A syringe pump of up to 4.5 kg stands on this plate, which closes its 280 x 187 mm case from below and carries the electronics; spills may run down to it. From the case's front left corner, M3 screws enter the case's two side flanges, each 14 mm wide, at x = 9 and 271, y = 25, 95 and 165; a 78 x 51 mm power supply centred at (160, 74) has M3 threads 27.5 mm either side of its centre in x, and a 100 x 76 mm circuit board centred at (150, 143) has holes on 90 x 66 mm. Four screw-on rubber feet and some air inlets are also needed, on 400 plates a year.

A flat laser-cut blank does this job with no bends and no tooling. I use 304 stainless, 1.52 mm thick, because spills end up here. At 274 x 185 mm it stays 3 mm inside the case's ends and 1 mm inside front and back, so no edge sticks out.

Screws that pass through into other parts get 3.4 mm holes: six for the flanges and two for the supply. The feet and the board need threads in the plate itself, which is too thin for them, so their eight holes are 4.2 mm for pressed-in nuts and standoffs. The feet stand wide, at x = 28 and 252, y = 24 and 173.

Eight slots of 3 x 28 mm let air in at the right, clear of both board and supply. The outermost lies under the side's flange, so seven do the work.

The part in FreeCAD (millimetres):

```python
"""Base."""

import FreeCAD as App
import Part
from FreeCAD import Vector

SHEET = 1.52
CLEAR_M3 = 3.4
CLINCH_HOLE = 4.2
CASE_L = 280
CASE_D = 187
FLANGE_HOLE_X = 9
FLANGE_HOLES_Y = (25, 95, 165)
BASE_INSET_X, BASE_INSET_Y = 3, 1
BASE_SCREWS = [(x, y) for x in (FLANGE_HOLE_X, CASE_L - FLANGE_HOLE_X) for y in FLANGE_HOLES_Y]
FEET = [(x, y) for x in (28, CASE_L - 28) for y in (24, CASE_D - 14)]
VENT_W = 3
VENT_L = 28
VENT_PITCH = 8
VENTS = 8
BASE_VENTS_AT = (240, 140)
CONTROL_AT = (150, 143)
CONTROL_HOLES = (90, 66)
CONTROL_SCREWS = [(CONTROL_AT[0] + i * CONTROL_HOLES[0] / 2, CONTROL_AT[1] + j * CONTROL_HOLES[1] / 2) for i in (-1, 1) for j in (-1, 1)]
SUPPLY_AT, SUPPLY_HOLES = (160, 74), (-27.5, 27.5)


def vent(x, y):
    r = VENT_W / 2
    h = VENT_L / 2 - r
    a, b = Vector(x + r, y - h, 0), Vector(x + r, y + h, 0)
    c, d = Vector(x - r, y + h, 0), Vector(x - r, y - h, 0)
    outline = Part.Wire([
        Part.LineSegment(a, b).toShape(),
        Part.Arc(b, Vector(x, y + h + r, 0), c).toShape(),
        Part.LineSegment(c, d).toShape(),
        Part.Arc(d, Vector(x, y - h - r, 0), a).toShape(),
    ])
    return Part.Face(outline).extrude(Vector(0, 0, SHEET))


base = Part.makeBox(
    CASE_L - 2 * BASE_INSET_X,
    CASE_D - 2 * BASE_INSET_Y,
    SHEET,
    Vector(BASE_INSET_X, BASE_INSET_Y, 0),
)
corners = [e for e in base.Edges if abs(e.tangentAt(e.FirstParameter).z) > 0.9]
base = base.makeFillet(3, corners)

clearance_holes = [
    Part.makeCylinder(CLEAR_M3 / 2, SHEET, Vector(x, y, 0))
    for x, y in BASE_SCREWS + [(SUPPLY_AT[0] + x, SUPPLY_AT[1]) for x in SUPPLY_HOLES]
]
clinch_holes = [
    Part.makeCylinder(CLINCH_HOLE / 2, SHEET, Vector(x, y, 0))
    for x, y in FEET + CONTROL_SCREWS
]
vents = [
    vent(BASE_VENTS_AT[0] + (i - (VENTS - 1) / 2) * VENT_PITCH, BASE_VENTS_AT[1])
    for i in range(VENTS)
]

result = base.cut(clearance_holes + clinch_holes + vents)
Part.show(result)
```
